The slewing pinion of a welding robot is split: a second gear, 12.8 mm wide with a 70 mm bore, sits loose on the pinion's 69.9 mm hub and must turn slightly but never climb off it. This part closes the hub's end, 0.2 mm beyond the loose gear, and is clamped there against the 60 mm shoulder of a 50 mm shaft whose 14 mm key stands 3.6 mm proud. Spur teeth give no steady thrust, grease is always present, the finished drive is lowered through a 160 mm bore, and 30 are needed a year.

All that is asked is a flat face wider than the loose gear's bore, so a washer cut from 3 mm sheet is enough. S235 is laser-cut, tumbled and zinc-plated, with nothing to machine.

The 96 mm outside diameter overlaps the gear's 70 mm bore by 13 mm all round and passes the 160 mm bore easily. Because the collar bears on the hub's end and not on the gear, the 0.2 mm of play stays whatever the clamping force.

The bore is 50.5 mm, an easy slide on the shaft. A notch 14.4 mm wide reaches 29.8 mm from the centre and clears the top of the key by 1.2 mm, so the collar goes on after the key is in place.

CAD program (FreeCAD, mm):

```python
"""Pinion collar."""

import FreeCAD as App
import Part
from FreeCAD import Vector

KEY = {8: (2, 1), 11: (4, 1.8), 14: (5, 2.3), 19: (6, 2.8), 38: (6, 2.8), 40: (4, 1.8), 50: (14, 3.8), 55: (8, 3.3)}  # DIN 6885 keys, smaller on hollow shafts: width, depth in the hub
SLEW_PINION_BORE = 50
COLLAR_D, COLLAR_T = 96, 3


def ring(bore, d, width):
    return Part.makeCylinder(d / 2, width).cut(Part.makeCylinder(bore / 2, width))


collar = ring(SLEW_PINION_BORE + 0.5, COLLAR_D, COLLAR_T)
width, depth = KEY[SLEW_PINION_BORE]
slot_l, slot_w = 2 * depth + 2, width + 0.4
collar = collar.cut(Part.makeBox(slot_l, slot_w, COLLAR_T, Vector(SLEW_PINION_BORE / 2 - slot_l / 2, -slot_w / 2, 0)))  # for the shaft's key

result = collar
Part.show(result)
```
